Insulation on each end of a motor's stator stack keeps the coils off the iron and holds them in shape while a needle winds them; two per motor make 12,000 a year. The stack's end face is the datum: twelve teeth 11 mm wide stand every 30°, from 39 mm radius at the tip's back to 53 mm at the slot floor, round a 74 mm bore, with slot mouths 4 mm wide between the tips, and three radial slots 2.6 × 3.2 mm lie at 56.5 mm radius behind every fourth tooth. Slot liners stand 3 mm out of the face, each coil builds up 3 mm at the tip and 6.5 mm at the yoke, a circuit board rests 12 mm above the face between 48 and 60 mm radius, nothing may cover a slot, and the winding runs at about 120 °C.

Twelve caps on one ring mean one piece to fit instead of twelve. It is moulded in flame-retardant PA6 with 30% glass, which stands the heat and the pull of the wire.

Each cap is 4.5 mm high with 1.5 mm radii, so the wire does not turn over a sharp edge. It is hollow underneath to keep the wall near 1.7 mm. Coil ends therefore reach 7.5 mm at the tip and 11 mm at the yoke, and the cheeks are 8 and 12 mm high to hold them; the outer ones also carry the board. A twelve-sided band 3 mm high joins the cheeks along the slot floor's line and backs the liners without covering a slot.

Three pegs of 2.5 mm drop into the radial slots. They fix the angle, and the 0.35 mm of room either way along the radius lets the ring shrink in moulding and still sit central. The tool parts at the stack's face.

The model, in build123d:

```python
"""Tooth insulator. A ring of caps and cheeks for one end of the stack, whose face is z = 0. Nothing of it stands out over a slot."""

import math
from build123d import *

DRAFT, CORE_DRAFT = 1.5, 3  # degrees; the hollows and the pegs take the second
TEETH = 12
TOOTH_W = 11
TIP_R = 39
YOKE_R = 53
CUFF = 3
CAP_H, CAP_R, INSULATOR_WALL, INSULATOR_DRAFT = 4.5, 1.5, 1.7, 1
INNER_CHEEK, OUTER_CHEEK = (15.6, 8), (24, 12)  # width, height
PEGS = 3
PEG_R = 56.5
PEG_D = 2.5
PEG_L = 3
PEG_FOOT_W = 4


def polar(r, degrees):
    return r * math.cos(math.radians(degrees)), r * math.sin(math.radians(degrees))


def rise(length, degrees):
    return length * math.tan(math.radians(degrees))


def half_section(*points):
    """A sketch of (radius, z) points, to revolve about z."""
    with BuildSketch(Plane.XZ) as section:
        Polygon(*points, align=None)
    return section.sketch


def core_pin(place, d, deep, draft=DRAFT):
    """A tapered peg, d across at its root, standing from place along its -z."""
    with BuildPart() as pin:
        revolve(half_section((0, 0), (0, -deep), (d / 2 - rise(deep, draft), -deep), (d / 2, 0)), Axis.Z)
    return place * pin.part


def peg_places(r=PEG_R):
    return [polar(r, 360 / PEGS * (k + 0.5)) for k in range(PEGS)]


wall, slope = INSULATOR_WALL, rise(CAP_H, INSULATOR_DRAFT)
with BuildPart() as tooth:
    with BuildSketch(Plane.YZ.offset(TIP_R - wall / 2)) as cap:
        Polygon((TOOTH_W / 2, 0), (TOOTH_W / 2 - slope, CAP_H), (slope - TOOTH_W / 2, CAP_H), (-TOOTH_W / 2, 0), align=None)
        fillet(cap.vertices().group_by(Axis.Y)[-1], CAP_R)
    extrude(amount=YOKE_R - TIP_R + wall)
    for x, (wide, high) in ((TIP_R - wall / 2, INNER_CHEEK), (YOKE_R + wall / 2, OUTER_CHEEK)):
        with BuildSketch():
            with Locations((x, 0)):
                RectangleRounded(wall, wide, wall / 3)
        extrude(amount=high, taper=INSULATOR_DRAFT)
    with BuildPart(mode=Mode.SUBTRACT) as hollow:
        with BuildSketch():
            with Locations(((TIP_R + YOKE_R) / 2, 0)):
                RectangleRounded(YOKE_R - TIP_R, TOOTH_W - 2 * wall, wall / 2)
        extrude(amount=CAP_H - wall, taper=CORE_DRAFT)
        fillet(hollow.edges().group_by(Axis.Z)[-1], wall / 3)
with BuildPart() as insulator:
    with BuildSketch():
        RegularPolygon(YOKE_R + wall, TEETH, major_radius=False, rotation=180 / TEETH)
        RegularPolygon(YOKE_R, TEETH, major_radius=False, rotation=180 / TEETH, mode=Mode.SUBTRACT)
    extrude(amount=CUFF, taper=INSULATOR_DRAFT)
    with PolarLocations(0, TEETH):
        add(tooth.part)
    with BuildSketch():
        with PolarLocations(PEG_R, PEGS, 180 / PEGS):
            Circle(PEG_FOOT_W / 2)
            Rectangle(PEG_R - YOKE_R - wall / 2, PEG_FOOT_W, align=(Align.MAX, Align.CENTER))
    extrude(amount=wall, taper=INSULATOR_DRAFT)
    for x, y in peg_places():
        add(core_pin(Pos(x, y), PEG_D, PEG_L, CORE_DRAFT))

result = insulator.part
```
